Between the gear and the motor of a robot joint, one part has to centre the shaft's front bearing and keep the gear's grease from the brake. Heights run from the gear's rear face toward the motor: the gear offers a 92 mm recess 2.4 mm deep and inside that a free room of 62 mm; a 30 × 42 × 7 bearing lies at −2 to 5 mm, pushed toward the gear by a 160 N spring; a 37 mm seal 4 mm long lies at −7 to −3; and the motor's cup, bored 88 mm and 2.2 mm deep, lands at 5. The housing's bore is 110 mm; eight M4 and four M3 screws and a 3 mm dowel pass on a 102 mm circle, M4 at 15° either side of the axes, M3 at 45° to them, dowel at 270°. Make 1,500 a year, with the shaft as true to the gear as is practical.

Trueness comes from cutting every locating diameter in one chucking, so this is a turned 6061 disc. The 91.99 mm nose enters the gear and the 87.99 mm ring enters the motor's cup, each with 0.01 mm of play. The bearing seat is 42.00 mm, line to line.

The flange is 109.92 mm across and 5 mm thick. It is clamped flat between its neighbours, so the housing's bore needn't locate it and I leave 0.08 mm there.

A 48 mm hub reaches into the gear's room and holds the seal. Between seal and bearing stands a web 1 mm thick with a 35.4 mm hole. One face stops the seal, the other takes the spring's 160 N from the bearing. Only 0.8 mm of it overhangs the seal's bore; the hub backs the rest. The seal goes in from the gear's side over a lead-in.

CAD program (CadQuery, mm):

```python
"""Large bearing plate. The gear's rear face, from which the brief counts heights, lies at z = 53; z runs toward the motor."""

import math
import cadquery as cq

SNUG = 0.01
PILOT_PLAY = 0.08
KEY_PLAY = 0.1
LEAD_IN = 0.5
CLEAR = {3: 3.4, 4: 4.5}
SHAFT_SEAL_H = 4
CORNERS = (45, 135, 225, 315)
HOUSING_ANGLES = (15, 75, 105, 165, 195, 255, 285, 345)
CARRIER_DOWEL = 270
CUP_PILOT_H = 2
SEAL_WEB = 0.8

spigot_d = 110
m = 4
gear_z = 16
gear_len = 37
gear_r = 51
hat_d = 92
flange_t = 5
hub_d = 48
stator_d = 85
bearing_d = 42
bearing_w = 7
shaft_seal_d = 37

gear_end = gear_z + gear_len
floor = gear_end + flange_t
seal_back = floor - bearing_w - 1
seal_z = seal_back - SHAFT_SEAL_H
pilot_d = stator_d + 3


def circle(r, angles):
    """Places on a bolt circle."""
    return [(r * math.cos(math.radians(a)), r * math.sin(math.radians(a))) for a in angles]


def chamfered(points):
    """An outline of (r, z) in which each corner (r, z, c) is broken by c."""
    outline = []
    for k, point in enumerate(points):
        if len(point) == 2:
            outline.append(point)
            continue
        for other in (points[k - 1], points[(k + 1) % len(points)]):
            share = point[2] / math.dist(point[:2], other[:2])
            outline.append(tuple(a + (b - a) * share for a, b in zip(point[:2], other)))
    return outline


def bearing_plate_profile():
    """Clamped flat between gear and motor carrier by twelve axial screws. Both pilots and the front bearing's line-to-line seat are cut in one chucking.
    Plate, carrier and gear are paired by gauge. With 0.01 of play at each pilot and at the shaft's rear bearing, 37 behind this one, the gear's cam, 30 ahead of it, lies at most 0.005 + 0.01 x 30 / 37 = 0.013 off centre.
    The seal goes in from the gear's side, up to a web whose other face is the housing shoulder that a 6806 asks for"""
    seal, nose, flange, front, face = shaft_seal_d / 2, (hat_d - SNUG) / 2, (spigot_d - PILOT_PLAY) / 2, seal_z - 1.5, gear_end - 1.2
    seat, ring, top, shoulder = bearing_d / 2, (pilot_d - SNUG) / 2, floor + CUP_PILOT_H, floor - bearing_w
    return [(hub_d / 2, front, LEAD_IN), (hub_d / 2, face), (nose, face, 0.3), (nose, gear_end), (flange, gear_end, 0.3), (flange, floor, 0.3),
            (ring, floor), (ring, top, 0.3), (ring - 2, top, 0.3), (ring - 2, floor), (seat, floor, 0.3), (seat, shoulder), (seal - SEAL_WEB, shoulder),
            (seal - SEAL_WEB, seal_back), (seal, seal_back), (seal, front, LEAD_IN)]


plate = (
    cq.Workplane("XZ")
    .polyline(chamfered(bearing_plate_profile()))
    .close()
    .revolve(360, (0, 0, 0), (0, 1, 0))
)

sizes = (CORNERS, CLEAR[3]), (HOUSING_ANGLES, CLEAR[m]), ([CARRIER_DOWEL], 3 + KEY_PLAY)
for angles, d in sizes:
    plate = (
        plate.copyWorkplane(cq.Workplane("XY", origin=(0, 0, floor)))
        .pushPoints(circle(gear_r, angles))
        .hole(d)
    )

result = plate
```
